For a kitchen cupboard's deep drawer we need the two box sides, left and right from one part if possible: 400 a year.

Datum: x outwards from the side's inner face, y from mid-length, z from half height. The box is 430 long and the drawer front 94 high, in an opening that ends at z = ±49. Front and back walls each have a tongue 8 thick and 5 long, entering from y = ±201 to ±209. The bottom, 4 thick, lies with its underside at z = −42 and reaches 3.5 past the inner face.

The case wall is at x = 23. On it sits a fixed wooden runner, 16 high, centred at z = 0, with its face at x = 11. The drawer hangs on this and slides out. With 5 kg inside and two-thirds out, a side bears on the runner's nose with 54 N and is held down at its rear end with 21 N.

The side is a wearing part, as it slides on the runner for life. I use planed beech, which is hard and close-grained, and takes oil and wax.

It is 16 mm thick, 94 mm high and 430 mm long. That leaves 7 mm to the case wall and 2 mm above and below. A groove in the outer face, 16.8 mm high and 5.8 mm deep, runs the full length. It gives the runner 0.8 mm of play in height and 0.8 mm sideways.

In the inner face, a groove 4.2 mm high and 4 mm deep takes the bottom. Near each end an upright groove, 8.2 mm wide and 5.2 mm deep, takes a wall's tongue. Where it crosses behind the runner groove, 5 mm of wood remains, the thinnest place.

Both ends are alike, so the same piece turned about serves left and right. Saw and router do all of it.

The model, in OpenSCAD:

```openscad
// Deep drawer side.

$fn = 96;

WIDTH = 800;
SIDE_T = 27;
POCKET_H = 98;  // opening for the drawers
DIVIDER_T = 22;
HALF = WIDTH / 2 - SIDE_T;
FIT = 0.2;  // room for glue
GAP = 2;
FRONT_W = HALF - DIVIDER_T / 2 - 2 * GAP;
DEEP_H = POCKET_H - 2 * GAP;
BOX_L = 430;
BOX_W = 348;
BOX_SIDE_T = 16;
WALL_T = 14;
LOCK_T = 6;
TONGUE_L = 5;
BOTTOM_T = 4;
BOTTOM_UP = 5;
BOTTOM_GROOVE = 4;
RUNNER_T = 12;
RUNNER_H = 16;
RUNNER_PLAY = 0.8;
RUNNER_GROOVE = RUNNER_T + RUNNER_PLAY - (FRONT_W + 2 * GAP - BOX_W) / 2;

height = DEEP_H;
bottom_z = BOTTOM_UP - height / 2;
lock_y = (BOX_L - LOCK_T - WALL_T) / 2;
eps = 0.01;

module lock_grooves() {
    groove_w = WALL_T - LOCK_T + FIT;
    for (y = [-lock_y, lock_y])
        translate([-eps, y - groove_w / 2, -height / 2 - eps])
            cube([TONGUE_L + FIT + eps, groove_w, height + 2 * eps]);
}

module bottom_groove() {
    translate([-eps, -BOX_L / 2 - eps, bottom_z])
        cube([BOTTOM_GROOVE + eps, BOX_L + 2 * eps, BOTTOM_T + FIT]);
}

module runner_groove() {
    translate([
        BOX_SIDE_T - RUNNER_GROOVE,
        -BOX_L / 2 - eps,
        -RUNNER_PLAY / 2 - (RUNNER_H + RUNNER_PLAY) / 2
    ])
        cube([RUNNER_GROOVE + eps, BOX_L + 2 * eps, RUNNER_H + RUNNER_PLAY]);
}

module side() {
    difference() {
        translate([0, -BOX_L / 2, -height / 2])
            cube([BOX_SIDE_T, BOX_L, height]);
        lock_grooves();
        bottom_groove();
        runner_groove();
    }
}

side();
```
